- A drone lands on two of these runners, each carried by one leg at its middle.
- The leg's fitting is 40 mm long and springs open onto a round 10 mm runner.
- A soft foot, 56 mm long with a 9.2 mm bore, stretches over each end.
- To stand on slopes, the feet's centres must be at least 210 mm apart.
- The transport case limits the runner to 330 mm.
- A hard, level landing puts 36 N on the middle, shared by both feet.
- Outdoors, -10 to 45 °C, on grass and stones. Light weight matters.
- 6,000 a year.

The fitting sets the outside at 10 mm. Length and wall are mine to choose.

At 292 mm long, with the feet flush at the ends, the feet's centres are 292 - 56 = 236 mm apart. That exceeds the 210 mm asked for and leaves 38 mm to the case's limit.

Each foot pushes up with 18 N, 98 mm from the edge of the leg's fitting. With a 1 mm wall the section modulus is 58 mm³, so the stress there is 18 × 98 / 58 = 30 MPa. At 70 GPa the end rises about 0.4 mm.

The stock is roll-wrapped carbon-epoxy tube, which the shop lists under phenolic laminate. It is sawn square and needs no holes, because the fitting grips it by spring and the feet by stretch. A hole would only weaken it.

The part in CadQuery (millimetres):

```python
"""Skid tube."""

import cadquery as cq

TUBE_WALL = 1
SKID_D, SKID_L = 10, 292
diameter = SKID_D
length = SKID_L

result = (
    cq.Workplane("XY")
    .circle(diameter / 2)
    .circle(diameter / 2 - TUBE_WALL)
    .extrude(length)
)
```
